- Gives a cable clamp something to screw to, under a moving deck.
- Neighbour 1: the side of a 38.1 square steel tube, with a wall of 2 and its corners rounded to 3. Distances count outward from that side.
- Neighbour 2: the clamp, hung from below. Its foot is 72 x 48 and 4 thick, must lie level with the tube's underside, and its long side stands at 60° to the tube. Two M5 x 10 screws, at 14.4 and 64.6 out and 29 apart along the tube.
- Above is the deck's floor, 38 over the tube's underside; screw ends should not stand out where cables run.
- Pull of the cables: 100 N.
- One in each machine, 80 a year. Indoors.

The screws settle the thickness. After 4 mm of clamp, an M5 x 10 has 6 mm left, and a 6.35 plate takes all of it without a nut or a sharp end above.

The plate is S235, laser cut to 80 x 70 with 4 mm corners, and both holes are tapped M5. One 70 mm edge is welded to the tube, above and below, with the undersides level. One corner of the clamp's foot reaches under the tube and crosses the lower seam, so that seam is laid in the groove at the tube's rounded corner and dressed flush. Then the foot lies flat. At 60° the foot's corners overhang the plate by less than 4, which does no harm.

With 100 N at the outer screw, the weld line, 62 long between the corners, sees 100 x 64.6 / 417 = 15 MPa. No rib or fold is needed.

The part in FreeCAD (millimetres):

```python
"""Clip plate. The origin is the middle of its underside, which is flush with the tube's.
x points outward from the tube, whose side lies at x = -40; y runs along the tube, and z points up to the floor."""

import FreeCAD as App
import Part
from FreeCAD import Vector

RIB_T = 6.35
SIDES = (30, 150, 270)
HANDS = (-1, 1)
LOOP_R = 120
LOOP_AT = (-40, -127)
HOLDER_EAR = 29
HOLDER_EAR_T = 4
DECK_HOLDER_AT = (LOOP_AT[0] - LOOP_R, 140)
CLIP_PLATE = (80, 70)  # outward from the tube, and along it
DECK_TIE, DECK_TIE_R = 38.1, 150


def spun(point, degrees):
    return App.Rotation(Vector(0, 0, 1), degrees).multVec(Vector(*point))


HOLDER_SCREWS = [(hand * HOLDER_EAR, 0, HOLDER_EAR_T) for hand in HANDS]
CLIP_PLATE_AT = Vector(DECK_TIE_R + (DECK_TIE + CLIP_PLATE[0]) / 2, spun((*DECK_HOLDER_AT, 0), -SIDES[1]).y, 0)  # the plate's middle, from the machine's upright axis, with x square to the tube
CLIP_PLATE_THREADS = [spun((DECK_HOLDER_AT[0] + x, DECK_HOLDER_AT[1], 0), -SIDES[1]) - CLIP_PLATE_AT for x, *_ in HOLDER_SCREWS]

plate = Part.makeBox(*CLIP_PLATE, RIB_T, Vector(-CLIP_PLATE[0] / 2, -CLIP_PLATE[1] / 2, 0))
plate = plate.makeFillet(4, [e for e in plate.Edges if abs(e.CenterOfMass.z - RIB_T / 2) < 1e-6])
for thread in CLIP_PLATE_THREADS:
    plate = plate.cut(Part.makeCylinder(2.5, RIB_T + 2, thread - Vector(0, 0, 1)))

result = plate
Part.show(result)
```
